Six 26 mm high-voltage cables rise at 164 mm pitch in front of a steel tank panel to plug-in elbows, and each must be held 50 mm above the cabinet base by a bought cleat, 72 mm wide, whose cable axis lies 22 mm above its seat and whose two M8 bolts are 50 mm apart. A plugged elbow holds its cable 135 mm from the panel, a worker pulls it 60 mm further out to unplug it, and the cable has to follow by swaying over the 350 mm between cleat and elbow. A 12.5 kA fault, with a 31 kA first peak, can push one cleat along the row with about 0.5 kN; a drain valve begins 504 mm from the row's middle, the cabinet is ventilated and outdoors, and 300 supports are needed a year.

The support's distance from the panel matters most. The cable moves between 135 and 195 mm, so I hold it midway, at 165 mm, where it sways only 30 mm either way. Less the cleat's 22 mm, the seat stands 143 mm out.

One strip of S235, 50 × 4 mm, is laser-cut and folded into a wide U, and its two legs are welded to the panel. At 920 mm long it takes all six cleats between its legs and ends 44 mm before the drain valve.

Twelve M8 threads are cut in the strip, so the cleats are bolted from the front without nuts behind.

At the peak, neighbouring cables repel with 0.2 × 31² / 0.164 = 1.2 kN/m, or 0.5 kN on 0.4 m of cable. Each push has its opposite on another cleat, so the strip takes them and little reaches the legs. Acting 24 mm from the strip's middle, 0.5 kN bends it at 500 × 24 / 112 = 107 MPa beside a thread, below the 235 MPa yield.

CAD program (FreeCAD, mm):

```python
"""Cable rail. Low down, so that each cable can sway as its elbow is pulled and parked.

x = 0 is the middle of the cable row, y points up from 50 mm above the cabinet base, and z points out from the panel.
"""

import math

import FreeCAD as App
import Part
from FreeCAD import Vector

HV_CABLE_X = -39  # the middle of the cable row, from the tank's middle
HV_PITCH = 164
HV_BUSHING_XS = [HV_CABLE_X + HV_PITCH * (k - 2.5) for k in range(6)]
ELBOW_Z = 135
ELBOW_PULL = 60
CABLE_RAIL_L = 920
CABLE_RAIL_W = 50
CABLE_RAIL_T = 4
CLEAT_H = 44
CLEAT_PITCH = 50
CABLE_RAIL_D = ELBOW_Z + (ELBOW_PULL - CLEAT_H) / 2
SIDES = (-1, 1)


def arch(x, z, r):
    """Edges up from (x, 0), across at height z and down to (-x, 0), with corners of radius r."""
    m = r * (1 - math.sqrt(0.5))
    return [
        Part.LineSegment(Vector(x, 0, 0), Vector(x, 0, z - r)).toShape(),
        Part.Arc(Vector(x, 0, z - r), Vector(x - m, 0, z - m), Vector(x - r, 0, z)).toShape(),
        Part.LineSegment(Vector(x - r, 0, z), Vector(r - x, 0, z)).toShape(),
        Part.Arc(Vector(r - x, 0, z), Vector(m - x, 0, z - m), Vector(-x, 0, z - r)).toShape(),
        Part.LineSegment(Vector(-x, 0, z - r), Vector(-x, 0, 0)).toShape(),
    ]


def trough(width, depth, t):
    """Section of a folded channel that stands on its legs on the x axis."""
    outside = arch(width / 2, depth, 2 * t)
    inside = arch(width / 2 - t, depth - t, t)
    left, right = [
        Part.LineSegment(Vector(s * width / 2, 0, 0), Vector(s * (width / 2 - t), 0, 0)).toShape() for s in SIDES
    ]
    return Part.Face(Part.Wire([*outside, left, *inside[::-1], right]))


section = trough(CABLE_RAIL_L, CABLE_RAIL_D, CABLE_RAIL_T)
rail = section.translated(Vector(0, -CABLE_RAIL_W / 2, 0)).extrude(Vector(0, CABLE_RAIL_W, 0))
holes = [
    Part.makeCylinder(8 / 2, 3 * CABLE_RAIL_T,
                      Vector(x - HV_CABLE_X + s * CLEAT_PITCH / 2, 0, CABLE_RAIL_D - 2 * CABLE_RAIL_T))
    for x in HV_BUSHING_XS for s in SIDES
]  # M8

result = rail.cut(holes)
Part.show(result)
```
